Between a crane's foam buffer and its aluminium housing we need a plate that spreads the blow: 70 kN for a moment, straight along the buffer's axis.

Take the housing's end face as datum, centred on the buffer. The face is sound only within 45 mm to one side and 39 mm to the other; it has an 18 mm recess in the middle, filled to 0.1 mm below the face by the steel bush that takes the bolt, and grooves 5.5 mm wide every 21.5 mm. Along the 39 mm edge runs a lever slot 5.5 mm wide, from 10.5 to 32.5 mm below the centre. On the other side sits a plastic base, 102 mm across, that stands on ribs 2 mm thick. It is flat to radius 45 from 3 mm above the face, then steps back 3.2 mm by radius 49.5.

An M12 bolt passes through the middle and clamps the plate under a steel sleeve 16 mm across. 10,000 a year, in dusty halls.

The thin ribs would otherwise cross open grooves, so a steel plate has to bridge them. I stamp it from 3 mm DC01, 101 mm across with a 13 mm hole, dish it and zinc plate it.

Only the middle may bear, since the end face is sound to 45 mm at most. The disc is therefore flat to that radius; from there to 49.5 mm it rises 2.5 mm away from the housing. The base steps back 3.2 mm, so a gap of 0.7 mm remains at the rim and no force passes there. About 4,200 mm² of the flat bears between the grooves: 70,000 / 4,200 = 17 N/mm². The 13 mm hole clears the bolt and still leaves a ring of steel under the 16 mm sleeve.

The part in FreeCAD (millimetres):

```python
"""Buffer disc."""

import FreeCAD as App
import Part
from FreeCAD import Vector

DISC_D = 101
DISC_T = 3
DISC_HOLE = 13
DISH = 2.5
DISH_IN, DISH_OUT = 45, 49.5  # base and disc bear on their flat middle only


def dish(inner, outer, z, rise=DISH):
    """A dished face as a line of (r, z)."""
    return [(inner, z), (DISH_IN, z), (DISH_OUT, z + rise), (outer, z + rise)]


outline = dish(DISC_HOLE / 2, DISC_D / 2, 0) + dish(DISC_HOLE / 2, DISC_D / 2, DISC_T)[::-1]
points = [Vector(r, 0, z) for r, z in outline]
profile = Part.Face(Part.makePolygon(points + points[:1]))
disc = profile.revolve(Vector(0, 0, 0), Vector(0, 0, 1), 360)

result = disc
Part.show(result)
```
